A camera head of about 0.65 kg pans on this part, and all its wires pass through the middle in a 12.4 mm slip-ring capsule. Heights count down from the underside of the head's 3 mm platform, which has a 16 mm reamed hole and three 3.4 mm holes on a 22 mm circle. Two 15 × 24 × 5 mm bearings with a spacer between them fill the length from 4.5 to 18 mm; they stand in a fixed housing. A fixed circuit board lies 24 mm down. On a 25° slope the head's weight acts some 50 mm above the bearings. It turns through 350° at up to 100°/s, and 50 are required each year.

The slip ring sets the bore at 12.6 mm and the bearings set the outside at 14.99 mm, a wall of 1.2 mm. The load is light: 0.65 × 9.81 × sin 25° × 0.05 = 0.13 N m, or 16 N per bearing over their 8.5 mm spacing. Turned 6061 aluminium is enough, and it also leads heat out of the head.

A 15.98 mm pilot centres the spindle in the platform, and a 30 mm flange with three M3 threads holds it square. Below the flange a 17.5 mm shoulder meets only the upper bearing's inner ring.

A circlip groove under the lower bearing closes the stack, so the head cannot lift off. The wall there is just 0.85 mm, but it lies beyond the bearings and carries only axial load. The spindle ends at 20.5 mm, 3.5 mm above the board.

The part in OpenSCAD (millimetres):

```openscad
// Pan spindle.

$fn = 96;
eps = 0.01;

B6802 = [15, 24, 5];  // bore, outside, width
SHAFT_PLAY = 0.01;
SHAFT_6802 = B6802[0] - SHAFT_PLAY;
PILOT_PLAY = 0.02;  // of a pilot in its reamed or bored hole
CLIP_GROOVE = 14.3;
CLIP_SLOT = 1.1;
FOAM_SET = 2;
BAY_TOP = 89;
DECK_T = 3;
DECK_Z = BAY_TOP + FOAM_SET + DECK_T;
CHASSIS_Z = 22;
CHASSIS_T = 3;
HOUSING_ENDS = [-4, 9.5];
SPINDLE_FLANGE = [30, 3.5];
SPINDLE_PCD = 22;
SPINDLE_PILOT = [16, 2.5];
SPINDLE_BORE = 12.6;
SPINDLE_L = 20.5;
SHOULDER_6802 = 17.5;
TILT_Z = 196;
PLATFORM_Z = -63;

HOUSING_Z = DECK_Z + CHASSIS_Z + CHASSIS_T;
SPINDLE_SHOULDER = HOUSING_Z + HOUSING_ENDS[1] - TILT_Z - PLATFORM_Z;
SPINDLE_CLIP = HOUSING_Z + HOUSING_ENDS[0] - TILT_Z - PLATFORM_Z;
SPINDLE_CHAMFER = 0.3;
SPINDLE_SCREWS = 3;
SCREW_HOLE = 3;

// Points spaced evenly round the origin.
module ring_of(radius, count, start = 0) {
    for (k = [0 : count - 1])
        rotate([0, 0, start + 360 * k / count])
            translate([radius, 0, 0])
                children();
}

// The half section of the spindle, with its clip groove.
module half_section() {
    shaft = SHAFT_6802 / 2;
    groove = CLIP_GROOVE / 2;
    shoulder = SHOULDER_6802 / 2;
    flange = SPINDLE_FLANGE[0] / 2;
    pilot = (SPINDLE_PILOT[0] - PILOT_PLAY) / 2;
    bore = SPINDLE_BORE / 2;
    top = SPINDLE_PILOT[1];
    c = SPINDLE_CHAMFER;

    polygon([
        [bore, -SPINDLE_L],
        [shaft - c, -SPINDLE_L],
        [shaft, -SPINDLE_L + c],
        [shaft, SPINDLE_CLIP - CLIP_SLOT],
        [groove, SPINDLE_CLIP - CLIP_SLOT],
        [groove, SPINDLE_CLIP],
        [shaft, SPINDLE_CLIP],
        [shaft, SPINDLE_SHOULDER],
        [shoulder, SPINDLE_SHOULDER],
        [shoulder, -SPINDLE_FLANGE[1]],
        [flange, -SPINDLE_FLANGE[1]],
        [flange, 0],
        [pilot, 0],
        [pilot, top - c],
        [pilot - c, top],
        [bore + c, top],
        [bore, top - c]
    ]);
}

module spindle() {
    difference() {
        rotate_extrude() half_section();
        ring_of(SPINDLE_PCD / 2, SPINDLE_SCREWS)
            translate([0, 0, -SPINDLE_FLANGE[1] - eps])
                cylinder(d = SCREW_HOLE, h = SPINDLE_FLANGE[1] + 2 * eps);
    }
}

spindle();
```
